Staff set a grill's temperature with this knob, often with greasy fingers. Datum: spindle axis on the front wall's outer face; mm.

- The spindle is 6 in diameter, flatted to 4.6, and its tip is 21.5 out. It can reach about 110 °C.
- Two screw heads, 7.6 across and 2.2 high, sit on the wall 14 either side of the axis.
- A U-shaped clip of 3 × 0.5 spring strip, 6.4 across its legs and 11.5 long, sits in the knob and pinches the spindle. The knob pulls off for repairs.
- Seen from the front, off lies 130° clockwise of the flat. 50 °C is 45° anticlockwise from off, 250 °C another 225°.
- A fixed mark on the wall starts 29.8 from the axis.
- A metal disc, 19 × 0.8, finishes the front.
- 1,000 a year.

At 110 °C many common plastics soften, so I mould the knob in phenolic, which sets hard and stays so.

A skirt about 50 mm across carries the scale close to the fixed mark and stands 2 mm off the wall. It has 21 ticks, one every 11.25° or 10 K, with each fifth one wider, and a long mark for off. They are sunk 0.5 mm, so wiping does not remove them.

For greasy fingers the grip has eight sides, 24 mm across flats at the root, and ends 32 mm from the wall. It tapers by 2.5° to leave the mould.

Inside, the knob is hollow, with outer walls 2.5 to 4 mm thick, which cures evenly and clears the screw heads. A 12 mm hub holds the bore, 0.02 mm larger in radius than the spindle, with a flat that turns it. A 3 mm slot across the bore takes the clip. The disc drops into a shallow seat, 19.4 mm across.

CAD program (CadQuery, mm):

```python
"""Knob."""

import math

import cadquery as cq

T = 1.5  # thickness of the front wall; the spindle stands 23 out from its inner face
SKIRT_D, SKIRT_Z, SKIRT_EDGE, CONE_D, CONE_Z = 50, 2, 6, 23, 15
GRIP_AF, KNOB_H, KNOB_WALL, CAP_D, CAP_T = 25, 32, 2.5, 19, 0.8
HUB_D, HUB_Z, HUB_PLAY, HUB_DRAFT = 12, 10, 0.02, 0.5
CLIP_W = 3
CLIP_T = 0.5
CLIP_BOW = 0.6
CLIP_GRIP = 0.2
SPINDLE_D, SPINDLE_FLAT, SPINDLE_TIP = 6, 4.6, 23 - T  # standard 6 x 4.6 flatted thermostat spindle
CLIP_SPAN, CLIP_MID = SPINDLE_FLAT + 2 * (CLIP_T + CLIP_BOW - CLIP_GRIP), (SPINDLE_FLAT - SPINDLE_D) / 2
TURN, OFF_MARK, FIRST_TICK, TICKS, TICK_DEEP = 270, -40, 5, 21, 0.5  # the spindle's turn runs from off to 250 C; a tick to 10 K from 50 C
TICK_STEP = (OFF_MARK + TURN - FIRST_TICK) / (TICKS - 1)


def rounded(*corners):
    """An outline from corners (x, y) or (x, y, radius)."""
    points = [c[:2] for c in corners]
    outline = cq.Sketch().polygon([*points, points[0]])
    for x, y, radius in (c for c in corners if len(c) == 3):
        outline = outline.reset().vertices(cq.NearestToPointSelector((x, y, 0))).fillet(radius)
    return outline.reset()


def spindle_section(workplane, over=0):
    radius = SPINDLE_D / 2 + over
    flat = SPINDLE_FLAT - SPINDLE_D / 2 + over
    x = math.sqrt(radius**2 - flat**2)
    return workplane.moveTo(-x, flat).lineTo(x, flat).threePointArc((0, -radius), (-x, flat)).close()


r, w, rise = SKIRT_D / 2, KNOB_WALL, (CONE_Z - SKIRT_EDGE) / (SKIRT_D - CONE_D) * 2
cone = cq.Plane((r, 0, SKIRT_EDGE), xDir=(-1, 0, rise), normal=(rise, 0, 1))  # x runs up the skirt

knob = (
    cq.Workplane("XZ")
    .placeSketch(rounded((0, SKIRT_Z), (r + 0.2, SKIRT_Z), (r, SKIRT_EDGE, 0.6), (CONE_D / 2, CONE_Z), (0, CONE_Z)))
    .revolve(360, (0, 0), (0, 1))
)

# eight-sided grip
grip = (
    cq.Workplane("XY")
    .transformed(offset=(0, 0, SKIRT_EDGE), rotate=(0, 0, 22.5))
    .polygon(8, GRIP_AF / math.cos(math.pi / 8))
    .extrude(KNOB_H - SKIRT_EDGE, taper=2.5)
    .faces(">Z")
    .edges()
    .fillet(0.5)
)
knob = knob.union(grip)

# hollow round the hub, and over the thermostat's screws
hollow = (
    cq.Workplane("XZ")
    .placeSketch(
        rounded(
            (0, SKIRT_Z),
            (r - w + 0.2, SKIRT_Z),
            (r - w, SKIRT_EDGE - 1.5, 1),
            (CONE_D / 2 - w, CONE_Z - 1.5, 2),
            (CONE_D / 2 - w - 0.5, KNOB_H - CAP_T - w, 0.8),
            (HUB_D / 2 + 0.4, KNOB_H - CAP_T - w, 0.8),
            (HUB_D / 2, HUB_Z, 0.5),
            (0, HUB_Z),
        )
    )
    .revolve(360, (0, 0), (0, 1))
)
knob = knob.cut(hollow)

# the bore slides on the spindle, and its flat turns it
depth = SPINDLE_TIP - HUB_Z
draft = depth * math.tan(math.radians(HUB_DRAFT))
bore = spindle_section(cq.Workplane("XY", origin=(0, 0, SPINDLE_TIP)), HUB_PLAY)
bore = spindle_section(bore.workplane(offset=-depth), HUB_PLAY + draft).loft()
knob = knob.cut(bore)

# slot that the clip is pushed into
depth = SPINDLE_TIP + CLIP_T - HUB_Z
draft = depth * math.tan(math.radians(HUB_DRAFT))
slot = (
    cq.Workplane("XY", origin=(0, CLIP_MID, SPINDLE_TIP + CLIP_T))
    .rect(CLIP_W, CLIP_SPAN)
    .workplane(offset=-depth)
    .rect(CLIP_W + 2 * draft, CLIP_SPAN + 2 * draft)
    .loft()
)
knob = knob.cut(slot)

# seat of the cap, and a core under it
seat = cq.Workplane("XY", origin=(0, 0, KNOB_H)).circle(CAP_D / 2 + 0.2).extrude(-CAP_T)
core = cq.Solid.makeCone(3.5, 4, KNOB_H - SPINDLE_TIP - w, pnt=cq.Vector(0, 0, SPINDLE_TIP + w))
knob = knob.cut(seat).cut(cq.Workplane(obj=core))

marks = [(FIRST_TICK + n * TICK_STEP, 2.2, 0.8 if n % 5 else 1.6) for n in range(TICKS)] + [(OFF_MARK, 7, 1.2)]
for angle, length, width in marks:
    low = cone.toWorldCoords((1.2, 0, -TICK_DEEP))
    high = cone.toWorldCoords((1.2 + length, 0, -TICK_DEEP))
    mark = (
        cq.Workplane("XZ")
        .polyline([(low.x, low.z), (high.x, high.z), (high.x, high.z + 1), (low.x, low.z + 1)])
        .close()
        .extrude(width / 2, both=True)
        .rotate((0, 0, 0), (0, 0, 1), angle)
    )
    knob = knob.cut(mark)

result = knob
```
